When the cam lever of a hose coupling is shut, its tip lies too close to the hose for a finger to get under. It needs something to pull on, fitted through the eye near its tip.

- The eye is a 4.8 mm hole through a 2.6 mm web, 10.4 mm from the lever's tip.
- Leave at least 16 mm past the tip for a finger.
- Releasing the lever takes about 40 N; design for 60 N.
- It must swing freely and lie flat along the hose.
- It is fitted after the lever is finished, and must not come off in use.
- Keep it under 36 mm across, so that it doesn't snag.
- Outdoor use, often wet.
- 100,000 a year.

A split ring winds into a closed eye with no welding or closing tool, and can't slip out by itself. I coil it from 1.8 mm spring wire, 1 2/3 turns at a 15 mm mean radius.

That makes it 31.8 mm across and leaves over 17 mm of room past the lever's tip. Where the turns overlap they are 3.7 mm thick, so they run freely through the 4.8 mm eye.

At 60 N, half the pull acts at one radius: 30 x 15 = 450 N·mm, or about 790 MPa in the wire. Hard spring wire takes that and closes again; soft wire would stay open.

The pitch of 1.9 mm leaves only 0.1 mm between turns, so little can catch in the split. Zinc plating with yellow passivation slows rust, and baking after plating guards the hard wire against embrittlement.

The model, in CadQuery:

```python
"""Pull ring."""

import math

import cadquery as cq

RING_WIRE = 1.8
RING_R, RING_WIND, RING_PITCH = 15, 600, 1.9  # a split ring of 1 2/3 turns

coil = cq.Wire.makeHelix(RING_PITCH, RING_PITCH * RING_WIND / 360, RING_R)

# the wire's section stands square to the start of the coil
start = cq.Plane(
    origin=(RING_R, 0, 0),
    xDir=(1, 0, 0),
    normal=(0, 2 * math.pi * RING_R, RING_PITCH),
)
ring = cq.Workplane(start).circle(RING_WIRE / 2).sweep(coil, isFrenet=True)

result = ring
```
